A robot's wrist hangs in a fork that swings on the forearm's end. Design the shaft that joins them. Measure along its axis from the middle of the fork.

1. The fork's cheeks reach from 55 to 97 mm on both sides, with 50 mm bores. The near cheek's outer face has six M5 threads on a 60 mm circle.
2. The forearm carries two 30208 taper bearings (40 mm bore), with a spacer between them. The inner rings' outer faces are 43 mm from the middle. A 50 mm lip seal runs beside each.
3. In the far cheek a cap offers a 40.06 mm socket from 43.5 to 73.5 mm. A 0.5 mm shim between the cap and the inner ring makes up the fork's width. An M12 bolt comes through the cap, with its tip at 42.5 mm.
4. The bolt must clamp the inner rings without bending the cheeks.
5. The pivot carries up to 7 kN in work.
6. The shaft goes in from the near side. 200 a year.

Assembly from one side sets the order of diameters: head, then 50 mm, then 40.

The head is 72 mm across and 8 thick, with six sunk M5 screws. The 50 mm part fills the near cheek, serves as the seal's running surface, and ends in a shoulder 43 mm from the middle, against the first inner ring. From there the shaft is 40 mm and ends at 68 mm, inside the cap's socket and short of its floor. An M12 thread, 29 mm deep, lets the bolt pull shoulder and cap together on rings, spacer and shim, so the cheeks carry none of that force.

The near bearing's seat is 40.02 mm, a light press. The rest is 39.98, so the far ring slides when the bolt is tightened. Both are ground.

Half the load, 3.5 kN, acts about 42 mm from the cheek's middle: 147 N m, or 23 MPa. Heat-treated 42CrMo4 is chosen for its hard-wearing seats and thread.

CAD program (CadQuery, mm):

```python
"""Wrist shaft. z = 0 is the head's seat on the near cheek, 97 mm from the fork's middle; +Z runs toward the far cheek."""

import cadquery as cq

PITCH = {3: 0.5, 4: 0.7, 5: 0.8, 6: 1, 8: 1.25, 10: 1.5, 12: 1.75, 16: 2}
CLEARANCE = {3: 3.4, 4: 4.5, 5: 5.5, 6: 6.6, 8: 9, 10: 11, 12: 13.5, 16: 17.5}
COUNTERBORE = {4: 8, 5: 9.5, 6: 11, 8: 14.5, 10: 17.5, 12: 20}
TAP_DRILL = {3: 2.5, 4: 3.3, 5: 4.2, 6: 5, 8: 6.8, 10: 8.5, 12: 10.2, 16: 14}


def turned(profile):
    """A solid of revolution about Z through (diameter, z) corners."""
    return cq.Workplane("XZ").polyline([(d / 2, z) for d, z in profile]).close().revolve(360, (0, 0), (0, 1))


def tapped(z, m, depth):
    """The tool for a blind tapped hole on the axis, down from a face at z."""
    core = TAP_DRILL[m]
    deep = depth + 3 * PITCH[m]  # Blind holes are drilled past their thread
    return turned([(0, z + 1), (m, z + 1), (m, z - depth), (core, z - depth), (core, z - deep), (0, z - deep - 0.3 * core)])


WRIST_BEARING_BORE, WRIST_BEARING_OD, WRIST_BEARING_WIDTH = 40, 80, 19.75  # 30208
WRIST_SEAL = (50, WRIST_BEARING_OD, 8)
TIP_HALF = 52
TIP_DEPTH = WRIST_SEAL[2] + 1 + WRIST_BEARING_WIDTH
FORK_LAND = 97
WRIST_CAP_D, WRIST_CAP, WRIST_CAP_PCD = 72, 8, 60
SLIP, TIGHT = 0.03, 0.02  # off a shaft that slides into a bore; on one that a bearing is pressed onto
WRIST_SHOULDER = FORK_LAND - TIP_HALF + TIP_DEPTH - WRIST_BEARING_WIDTH
WRIST_SHAFT_LENGTH = FORK_LAND + 68
WRIST_JOURNALS = [(WRIST_BEARING_BORE + TIGHT, WRIST_SHOULDER, WRIST_SHOULDER + 20), (WRIST_BEARING_BORE - TIGHT, WRIST_SHOULDER + 20, WRIST_SHAFT_LENGTH - 1)]
WRIST_HEAD = [(WRIST_CAP_D - 1, -WRIST_CAP), (WRIST_CAP_D, 0.5 - WRIST_CAP), (WRIST_CAP_D, 0), (WRIST_SEAL[0] - SLIP, 0)]
WRIST_SHAFT_PROFILE = [*WRIST_HEAD, (WRIST_SEAL[0] - SLIP, WRIST_SHOULDER - 1), (WRIST_SEAL[0] - 1, WRIST_SHOULDER),
                       *[(d, z) for d, *ends in WRIST_JOURNALS for z in ends], (WRIST_BEARING_BORE - 2, WRIST_SHAFT_LENGTH)]

shaft = turned([(0, -WRIST_CAP), *WRIST_SHAFT_PROFILE, (0, WRIST_SHAFT_LENGTH)])
shaft = (
    shaft.faces("<Z").workplane(origin=(0, 0, -WRIST_CAP))
    .polarArray(WRIST_CAP_PCD / 2, 0, 360, 6)
    .cboreHole(CLEARANCE[5], COUNTERBORE[5], 5.2, WRIST_CAP + 1)
)
shaft = shaft.cut(tapped(WRIST_SHAFT_LENGTH, 12, 29))

result = shaft
```
